When a walking exoskeleton stands its wearer up, a 50 mm strap across the front of the trunk pulls with up to 860 N for a second or two, and this pad keeps it from cutting in. With heights from the hip axis, the strap's middle is 220 mm up at the midline and rises as the square of the distance to 294 mm at its anchors, 197 mm out on each side; it is sewn to the pad's outer face. A separate waist pad ends at 171 mm, the wearer can't feel pressure and will sweat, and we make 100 a year.

The strap alone would press on a band 50 mm high, so the pad's job is area. It is 5 mm foam on a 2 mm stiffening sheet, faced with cloth. Foam and cloth are cut flat and sewn, with both long edges bound because they rub on clothing.

Its length is about 313 mm, which takes it round to 150 mm each side of the midline. The upper edge follows the strap 3 mm above it. The lower edge starts at 175 mm, 4 mm clear of the waist pad, and rises only slightly toward the sides. The pad is therefore 73 mm high in the middle and about 104 mm at its ends.

That gives roughly 26,000 mm². If the load spreads evenly, 860 N makes 33 kPa, against 55 kPa under the bare strap over the same length. How evenly 5 mm of foam spreads it needs testing on wearers.

Foam alone won't get down to 33 kPa. The pad reaches 20 mm below the strap in the middle and 51 mm at its ends, but soft foam carries load only about its own thickness past the strap's edge. Without a sheet, a band some 58 mm high would do the work, about 18,000 mm², at 47 kPa. So a 2 mm polypropylene sheet lies between the foam and the outer cloth, formed to the pad's curve, with rounded edges that end 10 mm inside the pad's, clear of the binding's seams at 7 mm. Its upper edge lies under the strap, so a frame of 2 mm foam fills the margin round it and keeps that edge from making a ridge. The sheet goes in after the strap is sewn to the cloth and before the edges are bound. It makes the pad 7 mm thick and about 33 g heavier; the model below shows the pocket that it fills. Such a sheet bends less than 1 mm over 20 mm, so it loads a band about 73 mm high on average, 23,000 mm², at 38 kPa. The test on wearers is for the pad with its sheet.

CAD program (CadQuery, mm):

```python
"""Chest pad."""

import math
import cadquery as cq

HIP_X = 204
CANT = 6  # degrees: the hip joints' lean, which a bend in the side plates takes back
JOINT_GAP = 6
BAR_T = 10
PLATE_BEND_R = 40
HIP_BEND_Y = 76
GRID_TOP = 159
GRID_FRONT = -20
GRID_PITCH = (20, 22)
GRID_LEAN = 5
WEBBING_T = 2
BELT_W = 50
BINDING_W, STITCH_W, STITCH_DEPTH = 7, 0.8, 0.3
BAND_T = 6
UPRIGHT_T = 8
RISER_T = 6
ANCHOR_SIZE = (44, 56)
ANCHOR_Y = 3
CHEST_Z, CHEST_SAG, WAIST_Z, BELT_FRONT, BELT_PAD_T = 294, 74, 142, -88, 5
SHEET_T, SHEET_MARGIN, SHEET_COVER = 2, 10, 0.5  # polypropylene: its thickness, its distance from the pad's edges, and the cloth over it


class Run:
    def __init__(self, x, y, heading, length, curve):
        self.x, self.y, self.heading, self.length, self.curve = x, y, heading, length, curve


class Strip:
    def __init__(self, runs, thick, edges):
        self.runs, self.thick, self.edges = runs, thick, edges


def point_on(run, s, aside=0):
    """The place and heading at a distance along a run, moved aside to its left."""
    heading = run.heading + run.curve * s
    if run.curve:
        x = run.x + (math.sin(heading) - math.sin(run.heading)) / run.curve
        y = run.y - (math.cos(heading) - math.cos(run.heading)) / run.curve
    else:
        x, y = run.x + s * math.cos(heading), run.y + s * math.sin(heading)
    return x - aside * math.sin(heading), y + aside * math.cos(heading), heading


def course(corners):
    """The runs from the first point to the last, round corners given as (x, y, radius)."""
    headings = [math.atan2(b[1] - a[1], b[0] - a[0]) for a, b in zip(corners, corners[1:])]
    runs, here = [], corners[0][:2]
    for (x, y, *radius), heading, onward in zip(corners[1:], headings, headings[1:] + headings[-1:]):
        turn = (onward - heading + math.pi) % math.tau - math.pi
        radius = radius[0] if radius else 0
        ahead = (x - here[0]) * math.cos(heading) + (y - here[1]) * math.sin(heading)
        runs.append(Run(*here, heading, ahead - radius * math.tan(abs(turn) / 2), 0))
        if radius:
            runs.append(Run(*point_on(runs[-1], runs[-1].length), radius * abs(turn), math.copysign(1 / radius, turn)))
        here = point_on(runs[-1], runs[-1].length)[:2]
    return runs


def beside(runs, aside):
    return [Run(*point_on(r, 0, aside), r.length * (1 - r.curve * aside), r.curve / (1 - r.curve * aside)) for r in runs]


def length_of(runs):
    return sum(run.length for run in runs)


def stretch(runs, start, end):
    """The part of the runs between two distances."""
    part = []
    for run in runs:
        a, b = max(start, 0), min(end, run.length)
        if b - a > 1e-6:
            part.append(Run(*point_on(run, a), b - a, run.curve))
        start, end = start - run.length, end - run.length
    return part


def strip_solid(strip):
    """A strip whose edges rise and fall, lofted run by run."""
    half, lofts = strip.thick / 2, []
    for run in (run for run in strip.runs if run.length > 0.01):
        count, sections = max(round(run.length / 7), 6), []
        for s in (run.length * k / count for k in range(count + 1)):
            low, high = strip.edges(*point_on(run, s)[:2])
            left, right = (point_on(run, s, aside)[:2] for aside in (half, -half))
            sections.append(cq.Wire.makePolygon(
                [cq.Vector(*left, low), cq.Vector(*right, low), cq.Vector(*right, high), cq.Vector(*left, high)],
                close=True,
            ))
        lofts.append(cq.Solid.makeLoft(sections))
    solid = lofts[0].fuse(*lofts[1:]).clean() if lofts[1:] else lofts[0]
    return cq.Workplane(obj=solid)


def seam_levels(strip, x, y):
    low, high = strip.edges(x, y)
    return low + BINDING_W, high - BINDING_W


PLATE_Z = (-JOINT_GAP - BAR_T, -JOINT_GAP)
BEND_ALLOWANCE = math.radians(CANT) * (PLATE_BEND_R + BAR_T / 2)


def tilt(degrees):
    return cq.Location((0, 0, 0), (1, 0, 0), degrees)


def past_bend(start, way):
    """Where the flat beyond a plate's bend comes to lie; way is 1 for a bend outward."""
    centre = cq.Vector(0, start, sum(PLATE_Z) / 2 + way * (PLATE_BEND_R + BAR_T / 2))
    return cq.Location(centre) * tilt(way * CANT) * cq.Location(centre * -1) * cq.Location((0, -BEND_ALLOWANCE, 0))


PAST_HIP_BEND = past_bend(HIP_BEND_Y, -1)


def grid_point(row, column):
    return GRID_FRONT + column * GRID_PITCH[0] + row * GRID_LEAN, GRID_TOP - row * GRID_PITCH[1]


def leg_axes(side):
    """A leg's axes at its hip, upright: side is 1 on the left."""
    return cq.Location(cq.Plane(origin=(side * HIP_X, 0, 0), xDir=(0, side, 0), normal=(side, 0, 0)))


def on_side_plate(row, column, z=PLATE_Z[0]):
    """Where a hole of the left side plate's grid lies in the trunk."""
    return (leg_axes(1) * tilt(CANT) * PAST_HIP_BEND * cq.Location((*grid_point(row, column), z))).toTuple()[0]


BAND_X = on_side_plate(0, 0)[0]  # the band's outer face
UPRIGHT_X = BAND_X - BAND_T - UPRIGHT_T  # the upright's inner face
RISER_X = UPRIGHT_X + UPRIGHT_T


def across_trunk(half):
    """Corners from the wearer's right to the left, from those of the left half."""
    return [(-x, *rest) for x, *rest in half] + half[::-1]


def chest_middle(x):
    return CHEST_Z - CHEST_SAG * (1 - (x / CHEST_X) ** 2)


def belt_pad(belt, ends, edges, thick=BELT_PAD_T):
    runs = beside(belt.runs, (WEBBING_T + thick) / 2)
    return Strip(stretch(runs, ends, length_of(runs) - ends), thick, edges)


CHEST_X = RISER_X + RISER_T + WEBBING_T / 2
BELT_END = ANCHOR_Y + ANCHOR_SIZE[0] / 2
CHEST_STRIP = Strip(course(across_trunk([(CHEST_X, BELT_END), (CHEST_X, -28, 16), (112, BELT_FRONT, 90)])), WEBBING_T,
                    lambda x, y: (chest_middle(x) - BELT_W / 2, chest_middle(x) + BELT_W / 2))
CHEST_PAD_STRIP = belt_pad(CHEST_STRIP, 103, lambda x, y: (WAIST_Z + 33 + (x / 44) ** 2, chest_middle(x) + BELT_W / 2 + 3), BELT_PAD_T + SHEET_T)
strip = CHEST_PAD_STRIP


def sheet_levels(x, y):
    low, high = strip.edges(x, y)
    return low + SHEET_MARGIN, high - SHEET_MARGIN


SHEET_RUNS = stretch(strip.runs, SHEET_MARGIN, length_of(strip.runs) - SHEET_MARGIN)
SHEET_STRIP = Strip(beside(SHEET_RUNS, SHEET_COVER + (SHEET_T - strip.thick) / 2), SHEET_T, sheet_levels)

# the binding is one with the cloth
outside = beside(strip.runs, -strip.thick / 2)
piece = strip_solid(strip)
for k in range(2):
    seam = lambda x, y: [seam_levels(strip, x, y)[k] + side * STITCH_W / 2 for side in (-1, 1)]
    piece = piece.cut(strip_solid(Strip(outside, 2 * STITCH_DEPTH, seam)))
# the closed pocket that the stiffening sheet fills, under the outer cloth
piece = piece.cut(strip_solid(SHEET_STRIP))

result = piece
```
